This is the middle tier of a micro servo's case; it carries the mechanism and locates the top cover. Datum: centre of the upper joint, z up, mm. Both joints are 16.4 × 8.4 with 0.7 corners, the lower at z −6.1. The bottom cover's opening is 15.2 × 7.2; the board in it must be held down at z −8.15.

- x 0: a 6.75 gear, underside at −0.35, on a 0.7 steel pin ending at −3.55.
- x −4: a 1.0 shaft with a 1.8 collar, underside at −0.95. Below it a potentiometer, 6.0 wide and 2.4 high, front face at −1.8, square toward +x.
- x 3.92: a 4.0 × 8.0 motor, front face at −1.6, with a 2.0 nose. It enters from below wearing a 1.75 pinion.
- 1.0 screws pass at (7.2, −3.2) and (−7.2, 3.2).

Loads: 20 N down on the collar, 5 N sideways on its shaft, 10 N·mm on the pin. 300,000 a year.

Everything hangs from one deck, so a single moulding places the motor and the lower ends of both gear axes. PA6 fills the 0.6 walls, and the part draws along z with no slides.

The deck lies 0.6 below the joint. It is 0.6 thick and doubled over the potentiometer; under the collar's well 0.85 remains. The collar presses 20 / 1.54 = 13 MPa there.

The pin needs depth against bending, so a boss below the deck gives it a 3.2 hole, 0.02 tight, with a closed floor. A rib ties the boss to the motor sleeve.

The motor's nose sits in a 2.01 hole, which also lets the 1.75 pinion through. Six round ribs squeeze the can by 0.045 a side, and five grip the potentiometer, whose square side stops it turning.

Ribs run on below the lower joint as tongues. They locate the bottom cover, and the four at the sides reach the board's top. Two 0.8 dowels locate the top cover.

CAD program (CadQuery, mm):

```python
"""Middle case. Here z = 0 is the servo's underside, 10.3 below the brief's datum; x and y are the same."""

import math
import cadquery as cq

LENGTH = 16.4
WIDTH = 8.4
LOWER_SEAM, UPPER_SEAM = 4.2, 10.3
CORNER_R = 0.7
EDGE_R = 0.15
SEAM_BREAK = 0.04
WALL, RIB, INNER_R, DRAFT = 0.6, 0.5, 0.25, 0.5
RIB_DEPTH, RIB_SETBACK, SIDE_RIB_X, END_RIB_Y, TONGUE_L = 1.0, 0.8, -5.3, 1.6, 1.0
RUN = 0.03
LOCATING_PLAY = 0.01
SLIP = 0.08
END_PLAY = 0.1
PRESS = 0.02
SEAT_GAP, CRUSH, CRUSH_R = 0.1, 0.045, 0.25  # motor and potentiometer lie clear of their seats and squeeze round ribs; a side
LEAD_IN, SMALL_LEAD_IN = 0.15, 0.05
OUTPUT_X, PIN_X = -4.0, 0.0
SCREW_X = 7.2
SCREW_Y = 3.2
SCREW_HOLE_D = 1.2
POST_R = 0.95
SCREW_SPOTS = [(SCREW_X, -SCREW_Y), (-SCREW_X, SCREW_Y)]
DOWEL_D = 0.8
DOWEL_H = 1.0
DOWEL_CORING_D = 0.6
DOWEL_SPOTS = [(x, -y) for x, y in SCREW_SPOTS]  # the one at the shaft end locates the top cover; the other lies in a slot and clocks it
CORNER_SPOTS = SCREW_SPOTS + DOWEL_SPOTS
STAGES = [(0.16, 8, 41), (0.16, 9, 41), (0.26, 9, 22), (0.23, 7, 27)]
MOTOR_X = PIN_X + STAGES[0][0] * (STAGES[0][1] + STAGES[0][2]) / 2
DECK_Z, DECK_INSET, SEAT_H, SEAT_D = 9.7, 0.65, 0.25, 1.4  # the gear deck is sunk below the seam, which makes room for wide teeth
WHEEL_WIDTHS = (0.8, 0.8, 1.55)
WHEEL_GAP = 0.25
THIRD_BORE_L = 1.3
PIN_D = 0.7
PIN_L = 6.5
FIRST_Z = DECK_Z + SEAT_H
SECOND_Z = FIRST_Z + WHEEL_WIDTHS[0] + WHEEL_GAP
THIRD_Z = SECOND_Z + WHEEL_WIDTHS[1] + WHEEL_GAP
PIN_Z = THIRD_Z + THIRD_BORE_L - END_PLAY - PIN_L
POT_JOURNAL_D = 1.0
COLLAR_D = 1.8
COLLAR_WELL_DEPTH = 0.35
COLLAR_Z = DECK_Z - COLLAR_WELL_DEPTH
MOTOR_D = 4.0
MOTOR_L = 8.0
MOTOR_NOSE_D = 2.0
SLEEVE_L = 4.0
MOTOR_RIBS = 6
POT_W = 6.0
POT_GRIP_L = 2.1
POT_RIB_Y = 2.0
BOARD_T = 0.4
BOARD_Z = 1.75
CEILING_Z = DECK_Z - WALL
POT_Z = CEILING_Z - WALL  # the deck is twice as thick under the collar
MOTOR_Z = WALL + SEAT_GAP + MOTOR_L  # the bottom cover shuts the motor in
BOARD_TOP_Z = BOARD_Z + BOARD_T


def level(z):
    return cq.Workplane("XY", origin=(0, 0, z))


def circle_at(edge, z, d):
    return edge.geomType() == "CIRCLE" and abs(edge.Center().z - z) < 1e-4 and abs(edge.radius() - d / 2) < 1e-4


def drafted(plan, z0, z1, angle=DRAFT):
    """The plan drawn from z0 to z1, narrowing by the draft."""
    return level(z0).placeSketch(plan).extrude(z1 - z0, taper=angle)


def corner_plan(radius, spots):
    """Corners of the case, each rounded about its screw or dowel and running out past both walls."""
    side = radius + 2
    centres = [(x + math.copysign(side / 2 - radius / 2, x), y + math.copysign(side / 2 - radius / 2, y)) for x, y in spots]
    return cq.Sketch().push(centres).rect(side + radius, side + radius).reset().vertices().fillet(radius)


def case_plan(inset=0.0):
    """The case's outline, set in by inset."""
    return cq.Sketch().rect(LENGTH - 2 * inset, WIDTH - 2 * inset).vertices().fillet(max(CORNER_R - inset, INNER_R))


def room(inset, spots, z0, z1):
    """A pocket that opens at z0, with a rounded floor at z1; it passes inside the posts at those spots."""
    floor_post_r = POST_R + abs(z1 - z0) * math.tan(math.radians(DRAFT))  # the posts widen towards the floor
    pocket = drafted(case_plan(inset), z0, z1).cut(drafted(corner_plan(floor_post_r, spots), z1, z0))
    return pocket.faces(">Z" if z1 > z0 else "<Z").edges().fillet(EDGE_R)


def crush_ribs(spots, length):
    """Round ribs that hang from the spots, pointed at their free ends to lead the part in."""
    return spots.circle(CRUSH_R).extrude(-length).faces("<Z").edges().chamfer(CRUSH_R - SMALL_LEAD_IN)


frame_z = POT_Z - POT_GRIP_L
pocket_r, sleeve_r = POT_W / 2 + SEAT_GAP, MOTOR_D / 2 + SEAT_GAP
case = drafted(case_plan(), LOWER_SEAM, UPPER_SEAM).faces("<Z").edges().chamfer(SEAM_BREAK)

# sunk gear deck with the first gear's seat, and the dowels for the top cover
seat = level(DECK_Z).moveTo(PIN_X, 0).circle(SEAT_D / 2).extrude(SEAT_H)
dowels = (
    level(UPPER_SEAM).pushPoints(DOWEL_SPOTS).circle(DOWEL_D / 2).extrude(DOWEL_H)
    .faces(">Z").edges().chamfer(LEAD_IN)
)
case = case.cut(room(DECK_INSET, CORNER_SPOTS, UPPER_SEAM, DECK_Z)).union(seat).union(dowels)

# room under the deck
case = case.cut(room(WALL, SCREW_SPOTS, LOWER_SEAM, CEILING_Z))

# pad that bears a push on the output
pad_x0, pad_x1 = -(LENGTH - WALL) / 2, OUTPUT_X + pocket_r
pad = (
    level(CEILING_Z).moveTo((pad_x0 + pad_x1) / 2, 0)
    .rect(pad_x1 - pad_x0, WIDTH - WALL).extrude(POT_Z - CEILING_Z)
)

# cross wall behind the potentiometer, and three backings for crush ribs
backing = pocket_r + WALL / 2
frame = (
    level(CEILING_Z)
    .moveTo(OUTPUT_X + pocket_r + RIB / 2, 0).rect(RIB, WIDTH - WALL).extrude(frame_z - CEILING_Z)
    .pushPoints([(OUTPUT_X, backing), (OUTPUT_X - backing, 0), (OUTPUT_X, -backing)])
    .rect(WALL, WALL).extrude(frame_z - CEILING_Z)
)

# boss of the gear pin with its tie
boss = (
    level(CEILING_Z)
    .moveTo(PIN_X, 0).circle(PIN_D / 2 + RIB).extrude(PIN_Z - WALL - CEILING_Z)
    .moveTo((PIN_X + MOTOR_X) / 2, 0).rect(MOTOR_X - PIN_X, RIB).extrude(PIN_Z - WALL - CEILING_Z)
)

# motor sleeve, tied to both walls
sleeve = (
    level(CEILING_Z)
    .moveTo(MOTOR_X, 0).circle(sleeve_r + WALL).extrude(MOTOR_Z - SLEEVE_L - CEILING_Z, taper=DRAFT)
    .moveTo(MOTOR_X, 0).rect(WALL, WIDTH - WALL).extrude(MOTOR_Z - SLEEVE_L - CEILING_Z, taper=DRAFT)
)
case = case.union(pad).union(frame).union(boss).union(sleeve)

# ribs that run on as tongues into the bottom cover; the four at the sides hold the board down
side_ribs = (
    level(CEILING_Z)
    .pushPoints([(x, side * (WIDTH / 2 - RIB_SETBACK)) for x in (SIDE_RIB_X, MOTOR_X) for side in (-1, 1)])
    .rect(WALL, RIB_DEPTH).extrude(BOARD_TOP_Z - CEILING_Z, taper=DRAFT)
)
end_ribs = (
    level(CEILING_Z)
    .pushPoints([(side * (LENGTH / 2 - RIB_SETBACK + SEAT_GAP), side * END_RIB_Y) for side in (-1, 1)])
    .rect(RIB_DEPTH - 2 * SEAT_GAP, WALL).extrude(LOWER_SEAM - TONGUE_L - CEILING_Z, taper=DRAFT)
)
# where the bottom cover's wall lies
beside_tongues = (
    level(BOARD_TOP_Z)
    .rect(LENGTH + WALL, WIDTH + WALL)
    .rect(LENGTH - 2 * (WALL + SLIP), WIDTH - 2 * (WALL + SLIP))
    .extrude(LOWER_SEAM - BOARD_TOP_Z)
)
case = case.union(side_ribs).union(end_ribs).cut(beside_tongues)
case = (
    case.edges()
    .filter(lambda e: e.BoundingBox().zmax < LOWER_SEAM - WALL)
    .filter(lambda e: min(LENGTH / 2 - abs(e.Center().x), WIDTH / 2 - abs(e.Center().y)) < WALL + 1.5 * SLIP)
    .chamfer(LEAD_IN)
)

# seats and holes
case = (
    case
    .cut(level(MOTOR_Z).moveTo(MOTOR_X, 0).circle(sleeve_r).extrude(-SLEEVE_L))
    .cut(level(MOTOR_Z).moveTo(MOTOR_X, 0).circle((MOTOR_NOSE_D + LOCATING_PLAY) / 2).extrude(DECK_Z - MOTOR_Z))
    .cut(level(COLLAR_Z).moveTo(OUTPUT_X, 0).circle(COLLAR_D / 2 + SEAT_GAP).extrude(COLLAR_WELL_DEPTH))
    .cut(level(COLLAR_Z).moveTo(OUTPUT_X, 0).circle((POT_JOURNAL_D + RUN) / 2).extrude(POT_Z - COLLAR_Z))
    .cut(level(PIN_Z).moveTo(PIN_X, 0).circle((PIN_D - PRESS) / 2).extrude(FIRST_Z - PIN_Z))
    .cut(level(LOWER_SEAM).pushPoints(SCREW_SPOTS).circle(SCREW_HOLE_D / 2).extrude(UPPER_SEAM - LOWER_SEAM))
    # coring under the dowels
    .cut(level(POT_Z).pushPoints(DOWEL_SPOTS).circle(DOWEL_CORING_D / 2).extrude(DECK_Z - POT_Z))
)
case = case.edges().filter(lambda e: circle_at(e, FIRST_Z, PIN_D - PRESS)).chamfer(LEAD_IN)
case = (
    case.edges()
    .filter(lambda e: circle_at(e, COLLAR_Z, POT_JOURNAL_D + RUN) or circle_at(e, MOTOR_Z, MOTOR_NOSE_D + LOCATING_PLAY))
    .chamfer(SMALL_LEAD_IN)
)

# crush ribs round the motor and the potentiometer
motor_spots = level(MOTOR_Z).center(MOTOR_X, 0).polarArray(MOTOR_D / 2 - CRUSH + CRUSH_R, 0, 360, MOTOR_RIBS)
out = POT_W / 2 - CRUSH + CRUSH_R
pot_spots = (
    level(POT_Z).center(OUTPUT_X, 0)
    .pushPoints([(-out, 0), (0, -out), (0, out), (out, -POT_RIB_Y), (out, POT_RIB_Y)])
)
case = case.union(crush_ribs(motor_spots, SLEEVE_L - LEAD_IN)).union(crush_ribs(pot_spots, POT_GRIP_L - LEAD_IN))

result = case
```
